An electrical control box on a mobile robot has to stay free of hall dust, and this seal closes the joint under its screwed-on door. Door and box rim both measure 475 x 423 mm, and the rim is 18 mm wide all round. Four standoffs, 5.4 mm in diameter, hold the door 2.5 mm above the rim. From the door's centre they stand at ±226.5 mm lengthwise and ±120 mm across. The sheet is only 1.5 mm thick and is held at those four points alone, so the seal must not push hard. It sees 10 to 35 °C and an occasional opening; 150 are needed a year.

On a thin door held by screws alone, the seal has to be soft enough to close the gap without bowing the sheet much. I choose foam; how far the door bows between its screws is still to be tested. I make it 4 mm thick when free, so the standoffs squeeze it to 2.5 mm, a little over a third. That leaves some reserve where the door or rim is not flat, as long as the door's bow doesn't use it up. Even a soft foam pushes back with about 10 kPa at this squeeze, which is 0.36 N/mm on the two long sides together. With the four standoffs alone, 453 mm apart lengthwise, that load would bow the door by 5 x 0.36 x 453^4 / (384 x 210,000 x 119) = 7.9 mm, and the foam can follow only 1.5 mm. Midway along the long sides the seal would go slack and could let dust in.

I therefore give the seal holes for eight more fixing points, and ask the designers of the box and the door for the rest: eight more standoffs of the same size in the rim, and eight more screws with 3.8 mm holes in the door. They stand at 0 and ±150 mm lengthwise on both long sides, 200.5 mm from the centre line, and in the middle of both short sides. No two neighbours are then more than 150 mm apart, and even an edge strip of the door only 60 mm wide bows by just 0.3 mm between them. Of the 1.5 mm squeeze, 1.2 mm is left there for sheet that is not flat.

It is cut from sheet as one closed frame, 475 x 423 mm outside and 439 x 387 mm inside, so there are no butt joints at the corners for dust to pass. The middle is waste, which is acceptable at 150 a year. Twelve 5.4 mm holes fit round the standoffs and locate the frame while the door goes on. Beside each hole at least 4 mm of foam remains toward the inside and 8 mm toward the outside.

CAD program (CadQuery, mm):

```python
"""Door seal."""

import cadquery as cq

BOX_L = 475
BOX_W = 423
BOX_LIP = 18
BOX_SEAL_FREE = 4
DOOR_STANDOFF = 5.4


def corners(x, y):
    return [(x, y), (-x, y), (-x, -y), (x, -y)]


DOOR_SCREWS = corners(BOX_L / 2 - 11, 120)
# Eight more keep the thin door from bowing off the seal
DOOR_SCREWS += [(x, side * (BOX_W / 2 - 11)) for x in (-150, 0, 150) for side in (1, -1)]
DOOR_SCREWS += [(side * (BOX_L / 2 - 11), 0) for side in (1, -1)]
t = BOX_SEAL_FREE
hole = DOOR_STANDOFF
frame = BOX_LIP

opening = (
    cq.Workplane("XY")
    .rect(BOX_L - 2 * frame, BOX_W - 2 * frame)
    .extrude(t)
    .edges("|Z")
    .fillet(4)
)
screws = cq.Workplane("XY").pushPoints(DOOR_SCREWS).circle(hole / 2).extrude(t)

result = (
    cq.Workplane("XY")
    .rect(BOX_L, BOX_W)
    .extrude(t)
    .edges("|Z")
    .fillet(4)
    .cut(opening)
    .cut(screws)
)
```
